We want a flat strainer at the outlet of a small water tank, to keep grit from two spray nozzles with 1.2 mm holes. It lies in a round seat, 50.4 mm across and 0.5 mm deep, and should be flush with it. A rubber ring with a 46 mm hole presses on its rim from above. Below it the seat is open over a 42 mm circle, so the middle is unsupported. The pump behind it draws 10 L/min and must not be starved. It is rinsed by hand after work, and stands in water with mild cleaner all day. Annual quantity: 150.

Anything that passes must also pass a 1.2 mm nozzle. The holes are therefore round and 1 mm wide. Slots 0.8 mm wide and up to 19 mm long stop round grains but not flat grit: a flake thinner than 0.8 mm but wider than 1.2 mm slips through them and can block a nozzle.

There are 367 holes, in staggered rows at 2 mm pitch, which give 288 mm² of open area. At 10 L/min the water moves through at 0.58 m/s, which costs the pump next to nothing.

The disc is 50 mm across and 0.5 mm thick, flush in its seat. All holes stay within a 41 mm circle, so a plain rim is left under the rubber ring and on the seat's edge. Between neighbouring holes stands 1 mm of metal. This keeps the thin disc stiff under a thumb.

Stainless 304 does not rust in the tank. Laser cutting makes the holes straight from sheet with no tool, and tumbling takes the burrs off before they can hold dirt.

The part in FreeCAD (millimetres):

```python
"""Strainer."""

import math
import FreeCAD as App
import Part
from FreeCAD import Vector

STRAINER_D, STRAINER_T, STRAINER_HOLE, STRAINER_PITCH = 50, 0.5, 1, 2  # finer than the jets, and round, to stop flakes too

strainer = Part.makeCylinder(STRAINER_D / 2, STRAINER_T)
# staggered rows, every hole as far from its six neighbours
grid = [(STRAINER_PITCH * (i + row % 2 / 2), STRAINER_PITCH * row * math.sqrt(3) / 2) for row in range(-11, 12) for i in range(-11, 12)]
holes = [
    Part.makeCylinder(STRAINER_HOLE / 2, STRAINER_T + 2, Vector(x, y, -1))
    for x, y in grid
    if math.hypot(x, y) < STRAINER_D / 2 - 4.9
]

result = strainer.cut(holes)
Part.show(result)
```
